In this servo train the second compound gear has to turn above the motor's own pinion, on a pin held by a support that rises through the gear's lower half. Height 0 is the top of that support, where the gear rests.

- Pin: steel, 1.5 mm.
- Support: within 3.8 mm of the pin's axis up to −2.25 mm, then 1.7 mm radius up to 0.
- Driver: acetal pinion, 11 teeth, module 0.3, 20 degrees, shift +0.4, at −4.05 to −1.35 mm. Ratio 49:11. Its own wheel, of 8.1 mm radius, passes under the gear with its top at −4.05 mm.
- Driven: glass-filled PBT wheel, 35 teeth, module 0.4, 25 degrees, shift −0.2, at 4.45 to 7.45 mm. Ratio 35:10. Below it, from −1.3 mm, is its pinion of 3.4 mm radius.
- Both turn on one axis, 9.0 mm away.
- The cover holds the gear down at 7.65 mm.
- 79 mN m at stall on 6 V.
- 100,000 pieces a year, greased.

The support fills the middle where a hub would be, so the gear becomes a hat: the 49-tooth wheel is its brim, 1.8 mm thick, and the 10-tooth pinion stands on top. The hollow is 8.3 mm wide and 3.6 mm deep, and clears the support by nearly 0.4 mm. The 1 mm wall round it stays about 0.5 mm from the neighbouring pinion.

The bore runs only above the hollow, but it is 7.4 mm long there. At 1.52 mm it lets the gear tilt little.

A stall puts 79 / 2 = 39.5 N on one pinion tooth. I estimate about 100 MPa at its root, to be tested. Plain acetal would fail; glass-filled nylon bears 110 MPa when damp, and differs from both partners. The margin is thin, and loose centres use it up.

It is injection moulded through three gates in dimples under the brim, to keep the wheel round.

The part in build123d (millimetres):

```python
"""Second gear. A hat over the support, with the wheel as its brim and the pinion on top.

Here z = 0 is the brim's underside, at -3.55 mm in the brief's heights, with 0.05 mm of grease between gear and support.
"""

import math
from build123d import *

DRAFT = 0.5
LEAD_IN, BLEND = 0.3, 0.3  # chamfer where pieces go together; radius in moulded corners
STAGES = [(0.3, 9, 53, 20, 0.4, 0.07),
          (0.3, 11, 49, 20, 0.4, 0.07), (0.4, 10, 35, 25, 0.2, 0.055), (0.55, 10, 30, 25, 0.15, 0.05)]
TIP_ROOM = 0.09  # between a tip and the round root that it passes
GEAR_BORE = 1.52
FILM = 0.05
PASSING = 0.45  # between gears that pass over each other; 0.15 is left when all end play is taken up
FIRST_Z = 23.2
FIRST_FACE = 1.2
SECOND_Z, SECOND_FACE = FIRST_Z + FIRST_FACE + FILM + PASSING, 1.8
THIRD_Z = SECOND_Z + SECOND_FACE + PASSING
THIRD_FACE = 3
LAST_FACE = 5.3  # width of the last mesh
SECOND_HUB_H = THIRD_Z + LAST_FACE - SECOND_Z
SECOND_H = SECOND_HUB_H + PASSING + THIRD_FACE
HAT_R, HAT_DEPTH, HAT_WALL, SECOND_HUB_R = 4.15, 3.6, 1, 2.55  # covers the support
GATES, GATE_RADII, GATE_SEAT, GATE_SINK = 3, (3.2, 5.3, 3.3), 1.3, 0.3  # a ring of sunk gates keeps each wheel round


def spread(height, angle=DRAFT):
    """How far a drafted wall moves over a height."""
    return height * math.tan(math.radians(angle))


ON_Z = (Align.CENTER, Align.CENTER, Align.MIN)


def level(z):
    return Plane.XY.offset(z)


def half_section(*points):
    """A closed outline of (radius, height) points, to be revolved about z; a third number rounds that corner."""
    with BuildSketch(Plane.XZ) as section:
        with BuildLine():
            Polyline(*(point[:2] for point in points), close=True)
        make_face()
        for r, z, corner in (point for point in points if len(point) == 3):
            fillet(section.vertices().sort_by_distance((r, z))[0], corner)
    return section.sketch


def polar(radius, degrees):
    return radius * math.cos(math.radians(degrees)), radius * math.sin(math.radians(degrees))


def tip_radius(module, teeth, shift):
    return module * (teeth / 2 + 1 + shift)


def gear_outline(z, module, teeth, pressure_angle, shift, thinning, phase):
    """Involute teeth with fully round roots, at a height; one of them points along phase."""
    pressure, pitch = math.radians(pressure_angle), 360 / teeth
    base, tip = module * teeth / 2 * math.cos(pressure), tip_radius(module, teeth, shift)
    root = tip - 2 * module - TIP_ROOM
    thickness = math.pi / 2 + 2 * shift * math.tan(pressure) - thinning / module

    def half_angle(radius):
        roll = math.acos(base / radius)
        return math.degrees(thickness / teeth + math.tan(pressure) - pressure - math.tan(roll) + roll)

    def round_bottom(radius):
        """How deep the round reaches that touches both flanks of a gap at this radius."""
        gap = math.radians(pitch / 2 - half_angle(radius))
        slope = math.acos(base / radius) + gap
        return radius * (math.cos(gap) - math.sin(gap) * (1 - math.sin(slope)) / math.cos(slope))

    start = max(root, base)
    for _ in range(10):
        start = max(start + root - round_bottom(start), base)

    flank, foot = [start + part * (tip - start) for part in (0, 0.1, 0.3, 0.6, 1)], half_angle(start)
    edges = []
    for k in range(teeth):
        mid = phase + k * pitch
        rising, falling = ([polar(r, mid + side * half_angle(r)) for r in flank[::-side]] for side in (-1, 1))
        edges += [Edge.make_three_point_arc(*rising[:3]), Edge.make_three_point_arc(*rising[2:]),
                  Edge.make_three_point_arc(rising[-1], polar(tip, mid), falling[0]),
                  Edge.make_three_point_arc(*falling[:3]), Edge.make_three_point_arc(*falling[2:]),
                  Edge.make_three_point_arc(falling[-1], polar(root, mid + pitch / 2), polar(start, mid + pitch - foot))]
    with BuildSketch(level(z)) as outline:
        add(Face(Wire(edges)))
    return outline.sketch


def pinion_outline(z, stage, toward):
    """A stage's pinion, shifted out, with a gap toward its wheel."""
    module, teeth, _, pressure_angle, shift, _ = STAGES[stage]
    return gear_outline(z, module, teeth, pressure_angle, shift, 0, toward + 180 / teeth)


def wheel_outline(z, stage, toward):
    """A stage's wheel, shifted in and thinned by the backlash, with a tooth toward its pinion."""
    module, _, teeth, pressure_angle, shift, backlash = STAGES[stage]
    return gear_outline(z, module, teeth, pressure_angle, -shift, backlash, toward)


def gear_bore(bottom, top):
    """The running bore of a gear that is dropped on its pin, with a lead-in."""
    r = GEAR_BORE / 2
    return half_section((0, bottom), (r + LEAD_IN, bottom), (r, bottom + LEAD_IN), (r, top), (0, top))


def gate_dimples(radius):
    """Pockets in a wheel's underside, in which the gates break off."""
    with BuildPart() as dimples:
        with PolarLocations(radius, GATES):
            Cone(GATE_SEAT / 2 + GATE_SINK / 2, GATE_SEAT / 2, GATE_SINK, align=ON_Z)
    return dimples.part


hat_top, outer = HAT_DEPTH + HAT_WALL, HAT_R + HAT_WALL
with BuildPart() as gear:
    extrude(wheel_outline(0, 1, 90), amount=SECOND_FACE)
    revolve(half_section((0, SECOND_FACE), (outer, SECOND_FACE), (outer - 0.05, hat_top, 2 * BLEND),
                         (SECOND_HUB_R + 0.05, hat_top, BLEND), (SECOND_HUB_R, SECOND_HUB_H), (0, SECOND_HUB_H)), Axis.Z)
    extrude(pinion_outline(SECOND_HUB_H, 2, 90), amount=SECOND_H - SECOND_HUB_H)
    revolve(half_section((0, 0), (HAT_R, 0), (HAT_R - spread(HAT_DEPTH, 1), HAT_DEPTH, BLEND), (0, HAT_DEPTH)), Axis.Z, mode=Mode.SUBTRACT)
    revolve(gear_bore(HAT_DEPTH, SECOND_H), Axis.Z, mode=Mode.SUBTRACT)
    add(gate_dimples(GATE_RADII[1]), mode=Mode.SUBTRACT)

result = gear.part
```
